- Open-topped housing for a drone's electronics; the same part serves nose and tail.
- Datum: on the frame plates, over the cross beam's middle; y aft, z up.
- Six M4 frame bolts pass its floor at (±66, 0), (±105, 0) and (±128, −23), each in a 6.8 mm metal sleeve 2.5 mm long under its flange.
- Cables rise at (±128, 0) through 24.5 mm holes in 3.4 mm of metal, and are sealed there with resin.
- Circuit board: holes 72 × 46, centred at (0, −40), underside at z 10.
- Instrument tray: holes 90 × 40, centred at (0, −99), underside at z 22.
- Battery socket mounts at (±40, 3), z 21.6.
- A screwed cover closes it on a foam gasket.
- A snap-in vent or grommet needs a 16 mm hole in a 2.5 mm floor. A 5 mm lamp shows in front.
- The battery's face stands at y = 26.
- Contents about 0.5 kg; pesticide mist and hose-down.
- 600 a year.

So many seats at different heights belong in one moulding, and 600 a year from one tool justify it. Glass-filled nylon gives stiff posts that hold thread-forming screws.

The walls are 2.5 mm with 2° of draft, which also suits the snap-in vent. Ribs 1.7 mm thick stiffen the floor without thick roots that would sink. The back edge is at y = 20, 6 mm short of the battery.

Posts with cored holes rise to 10, 22 and 21.6 mm for board, tray and socket. Four hollow columns take four of the cover's six screws from below, and their height stops the cover before the gasket is crushed. A raised lip inside the rim locates the gasket. It stands 1.2 mm clear of the cover's 2.2 mm wall, so the screws locate the cover.

Two 24 mm collars under the floor drop 3.4 mm into the metal. They locate the tub, keep the leads off sharp edges and hold the sealing resin. Only the lamp's hole lies across the mould's opening, so it is drilled afterwards, which saves a slide.

The model, in CadQuery:

```python
"""Tub."""

import math
import cadquery as cq

HINGE_X, HINGE_Y = 220, 180  # where an open arm's axis passes its hinge pin
SPREAD = 30  # of an open arm from the x axis
M3_CLEAR = 3.4
PILOT, BOSS_D = 2.4, 6.4  # for 2.9 thread-forming screws
RAIL_W = 30
RAIL_WALL = 1.5
RAIL_X = 128
BEAM_Y = 190
RAIL_OUT = RAIL_X + RAIL_W / 2
PLATE_T = 1.9
SPACER_HOLE = 7.1
FLANGE_PCD = 46  # leg socket's bolts
TIE_Y, BEAM_BOLT_X = 123, 66
COLLAR_D = 24
COLLAR_BORE = 20
ROOT_WALL = 12
ROOT_BOLT = 21.5
ROOT_TOE = 6
CLEVIS_BACK = 32
NOSE_TIP, NOSE_TIP_X, NOSE_CORNER, NOSE_X, NOSE_BACK = -145, 93, -106, 146, 20
TUB_H = 35
TUB_WALL = 2.5
TUB_DRAFT = 2
RIM = 2.5
LIP_IN = 3.4
LIP_H = 3.5
GASKET_GAP = 2.2
CHIN_W, CHIN_Y, CHIN_H, STATUS_Z = 84, -124, 4, 24
RIB_T, RIB_TOP, RIBS_X, RIBS_Y = 1.7, 7.5, (-90, -36, 0, 36, 90), (-50, -79, -110)
COLUMNS = [(s * x, y) for x, y in ((78, -132), (131, -50)) for s in (-1, 1)]  # cover screws from below
BACK_SCREWS, SOCKET_SCREWS, SOCKET_Z = [(-54, 4), (54, 4)], [(-40, 3), (40, 3)], 24
BOARD_Y = -40
BOARD_Z = 10
BOARD_HOLES = (72, 46)
TRAY_Y = -99
TRAY_Z = 22
TRAY_HOLES = (90, 40)
GROMMET_AT, GROMMET_D = (-66, -95), 16
COVER_WALL = 2.2
WELL_Z = 6
MOUNT_LIP = 2
EYELET_T = 0.4


def sin(angle):
    return math.sin(math.radians(angle))


def cos(angle):
    return math.cos(math.radians(angle))


def tan(angle):
    return math.tan(math.radians(angle))


def both_sides(half):
    """A closed outline from its right half."""
    return [*half, *[(-x, y) for x, y in reversed(half)]]


def four(size, centre=(0, 0)):
    return [(centre[0] + a * size[0] / 2, centre[1] + b * size[1] / 2) for a in (-1, 1) for b in (-1, 1)]


def turned(profile):
    """A solid of revolution about z from (radius, z) points."""
    return cq.Workplane("XZ").polyline(profile).close().revolve(360, (0, 0, 0), (0, 1, 0))


def on_root(back, aside):
    """A point in plan behind the face that carries the hinge."""
    back += CLEVIS_BACK
    return (HINGE_X - back * cos(SPREAD) + aside * sin(SPREAD), -HINGE_Y + back * sin(SPREAD) + aside * cos(SPREAD))


FLANGE_BOLTS = [(RAIL_X + FLANGE_PCD / 2 * a, -BEAM_Y + FLANGE_PCD / 2 * b) for a, b in ((0, -1), (-1, 0), (0, 1), (1, 0))]
ROOT_BOLTS = [on_root(ROOT_WALL / 2, ROOT_BOLT), on_root(ROOT_WALL / 2, -ROOT_BOLT), (RAIL_OUT + ROOT_TOE, -TIE_Y), FLANGE_BOLTS[3]]
GUSSET_BOLTS = [*FLANGE_BOLTS[:3], (BEAM_BOLT_X, -BEAM_Y), (RAIL_X, -TIE_Y), *ROOT_BOLTS]


def nose_plan(inset=0.0):
    corners = both_sides([(NOSE_TIP_X, NOSE_TIP), (NOSE_X, NOSE_CORNER), (NOSE_X, NOSE_BACK)])
    plan = cq.Wire.makePolygon([cq.Vector(x, y, 0) for x, y in corners], close=True)
    plan = plan.fillet2D(26, [v for v in plan.Vertices() if abs(v.Y - NOSE_CORNER) < 0.01])
    plan = plan.fillet2D(11, [v for v in plan.Vertices() if abs(abs(v.X) - NOSE_TIP_X) < 0.01 or v.Y > NOSE_BACK - 0.01])
    return plan.offset2D(-inset)[0] if inset else plan


def drafted(plan, z, height, draft):
    """A solid from a plan at z, drawn in by the draft over its height."""
    end = plan.offset2D(-abs(height) * tan(draft), "intersection")[0]
    wires = [plan.moved(cq.Location((0, 0, z))), end.moved(cq.Location((0, 0, z + height)))]
    return cq.Workplane(obj=cq.Solid.makeLoft(wires))


def tub_body(inset):
    """The tub's outside moved in by inset, from the floor to the rim."""
    body = drafted(nose_plan(RIM + inset), TUB_H, inset - TUB_H, TUB_DRAFT)
    chin = (  # raised chin
        cq.Workplane("XY", origin=(0, CHIN_Y + inset / 2 - 30, inset))
        .rect(CHIN_W + 8 + inset, 60)
        .extrude(CHIN_H, taper=45)
    )
    return body.cut(chin)


def pilot(depth):
    """The cored hole for a thread-forming screw."""
    return turned([(0, 0), (PILOT / 2 + 0.05, 0), (PILOT / 2 - 0.05, -depth), (0, -depth)])


COLUMN_D, COLUMN_BORE, COLUMN_SEAT, COLUMN_TOP = 9.6, 6.2, TUB_H - 2, TUB_H + GASKET_GAP
COLLAR_L = PLATE_T + RAIL_WALL
TUB_BOLTS = [(s * x, y + BEAM_Y) for x, y in GUSSET_BOLTS[:2] + GUSSET_BOLTS[3:4] for s in (-1, 1)]
BACK_TOP, BACK_STEP = COLUMN_TOP + WELL_Z - COVER_WALL, 26  # posts under the cover's well, hollow from below up to the step
SOCKET_POST = SOCKET_Z - MOUNT_LIP - EYELET_T
TUB_POSTS = [(p, foot, top) for points, foot, top in ((four(BOARD_HOLES, (0, BOARD_Y)), 0, BOARD_Z), (four(TRAY_HOLES, (0, TRAY_Y)), 0, TRAY_Z), (SOCKET_SCREWS, 0, SOCKET_POST),
                                                     (BACK_SCREWS, BACK_STEP - 2, BACK_TOP)) for p in points]


def column(r, top):
    return turned([(0, 0), (r + top * tan(0.7), 0), (r, top), (0, top)])


STATUS_PLACE = (0, NOSE_TIP + RIM + TUB_WALL + (TUB_H - STATUS_Z + 3) * tan(TUB_DRAFT) + 1, STATUS_Z)

ribs_along = (
    cq.Workplane("XY", origin=(0, 0, 1))
    .pushPoints([(x, -12 - 140 / 2) for x in RIBS_X])
    .rect(RIB_T, 140)
    .extrude(RIB_TOP - 1, taper=1.5)
)
ribs_across = (
    cq.Workplane("XY", origin=(0, 0, 1))
    .pushPoints([(0, y) for y in RIBS_Y])
    .rect(2 * NOSE_X, RIB_T)
    .extrude(RIB_TOP - 1, taper=1.5)
)
ribs = ribs_along.union(ribs_across).intersect(tub_body(TUB_WALL / 2))

tub = (
    tub_body(0)
    .union(drafted(nose_plan(), TUB_H, -RIM, TUB_DRAFT))
    .cut(tub_body(TUB_WALL))
    .union(drafted(nose_plan(LIP_IN), TUB_H, LIP_H, TUB_DRAFT))  # lip that locates the gasket
    .cut(drafted(nose_plan(RIM + TUB_WALL), TUB_H, LIP_H, -TUB_DRAFT))
    .union(ribs)
)
for x, y in BACK_SCREWS:
    tub = tub.union(column(COLUMN_D / 2, BACK_STEP).translate((x, y, 0)))
    tub = tub.cut(column(COLUMN_BORE / 2 - 0.5, BACK_STEP - 2).translate((x, y, 0)))
for (x, y), foot, top in TUB_POSTS:
    tub = tub.union(column(BOSS_D / 2, top - foot - 1).translate((x, y, foot + 1)))
    tub = tub.cut(pilot(top - foot - 2).translate((x, y, top)))
for x, y in COLUMNS:
    tub = tub.union(column(COLUMN_D / 2, COLUMN_TOP).translate((x, y, 0)))
    tub = tub.cut(column(COLUMN_BORE / 2, COLUMN_SEAT).translate((x, y, 0)))
tub = tub.cut(cq.Workplane("XY").pushPoints(COLUMNS).circle(M3_CLEAR / 2).extrude(COLUMN_TOP + 1))

# collars that locate it on the rails and guard the leads
collar = turned([(0, 0), (COLLAR_D / 2, 0), (COLLAR_D / 2 - 0.15, -COLLAR_L), (0, -COLLAR_L)])
collar_bore = turned([(0, TUB_WALL), (COLLAR_BORE / 2 + 0.7, TUB_WALL), (COLLAR_BORE / 2 + 0.1, TUB_WALL - 0.6), (COLLAR_BORE / 2, -COLLAR_L), (0, -COLLAR_L)])
for x in (-RAIL_X, RAIL_X):
    tub = tub.union(collar.translate((x, 0, 0))).cut(collar_bore.translate((x, 0, 0)))

tub = tub.cut(cq.Workplane("XY").pushPoints(TUB_BOLTS).circle(SPACER_HOLE / 2).extrude(TUB_WALL))
tub = tub.cut(cq.Workplane("XY").pushPoints([GROMMET_AT]).circle(GROMMET_D / 2).extrude(TUB_WALL))
tub = tub.cut(cq.Workplane("XZ", origin=STATUS_PLACE).circle(2.5).extrude(12 / 2, both=True))

result = tub
```
